Design the fixed cage that decides where a blast wheel throws. An impeller, 104 mm across, spins inside it at 2,940 rpm and pushes steel shot, 0.5 to 1.5 mm in size, out through one window onto the blades. The flow is about 3.6 kg/s, and very abrasive.

All distances run along the axis from the wheel disc's face toward the feed side. The blades are 62 mm wide from that face, and their inner ends run on a circle of 160 mm. The window must span 60° and release shot only within the blades' width.

The housing's front plate lies from 90 to 100 mm, with a hole of 141 mm. A feed spout clamps the cage against the plate's outer face with two M10 bolts on a 220 mm circle. Its spigot, 107 mm across, enters the cage as far as 83 mm from the disc. With those bolts slackened, a fitter turns the cage with a hook spanner to aim the stream. Eight a machine makes 160 a year.

All the shot for a wheel scrapes past one window's edges, so the cage is D2 tool steel, hardened through. Investment casting gives flange, notches and window in one piece, the window by a slide in the wax tool. Little is then left to cut in hard metal.

The bore is 110 mm. That leaves 3 mm round the impeller, twice the largest shot, so a single grain can't jam there. The outside is 140 mm, which makes a 15 mm wall and stays 10 mm inside the blades.

The window is 62.5 mm across, which is 60° at the middle of the wall. It runs from 14 to 62 mm from the disc, so it ends level with the blades' edge. Toward the disc a closed ring, 10 mm long, ties the nose together, and the nose stops 4 mm short of the disc.

The flange is 180 mm across and 12 mm thick. It turns freely inside the two clamp bolts. Twelve notches, 8 mm wide and 7 mm deep, give the spanner a grip every 30°.

The part in OpenSCAD (millimetres):

```openscad
// Control cage. A hook spanner turns it by the notches in its flange, to aim the stream.
// The axis is x, with the wheel disc's face at x = 0 and the feed side toward -x, so distances from the disc are negative here.

$fn = 192;
eps = 0.01;

BLADE_W = 62;
CAGE_D = 140;
CAGE_BORE = 110;
CAGE_FLANGE_T = 12;
CAGE_LEAD = 135;  // degrees before the stream
CAGE_WINDOW = 60;  // degrees across
CAGE_NOSE = -4;
CAGE_FLANGE_D = 180;
CAGE_NOTCHES = 12;
CAGE_NOTCH_W = 8;
CAGE_NOTCH_DEPTH = 7;
CASE_HALF = 100;

rim = -CASE_HALF - CAGE_FLANGE_T;

module rectangle(u0, u1, v0, v1, r) {
    offset(r) offset(delta = -r)
        translate([u0, v0]) square([u1 - u0, v1 - v0]);
}

module body() {
    fillet = 0.5;
    rotate([0, 90, 0])
        rotate_extrude()
            offset(r = -fillet) offset(delta = fillet)
                polygon([
                    [CAGE_BORE / 2, CAGE_NOSE],
                    [CAGE_D / 2, CAGE_NOSE],
                    [CAGE_D / 2, -CASE_HALF],
                    [CAGE_FLANGE_D / 2, -CASE_HALF],
                    [CAGE_FLANGE_D / 2, rim],
                    [CAGE_BORE / 2, rim]
                ]);
}

// It spans the window's angle at the middle of the cage's wall.
module cage_window() {
    half = (CAGE_D + CAGE_BORE) / 4 * sin(CAGE_WINDOW / 2);
    rotate([CAGE_LEAD - 180, 0, 0])
        linear_extrude(CAGE_D)
            rectangle(-BLADE_W, -14, -half, half, 6);
}

module notch() {
    half = CAGE_NOTCH_W / 2;
    r = CAGE_FLANGE_D / 2;
    hull() {
        for (side = [-1, 1])
            translate([side * half / 2, r - CAGE_NOTCH_DEPTH + half / 2])
                circle(half / 2);
        translate([-half, r]) square([CAGE_NOTCH_W, 1]);
    }
}

difference() {
    body();
    cage_window();
    translate([rim - eps, 0, 0])
        rotate([90, 0, 90])
            linear_extrude(CAGE_FLANGE_T + 2 * eps)
                for (k = [0 : CAGE_NOTCHES - 1])
                    rotate(CAGE_LEAD + 360 * k / CAGE_NOTCHES) notch();
}
```
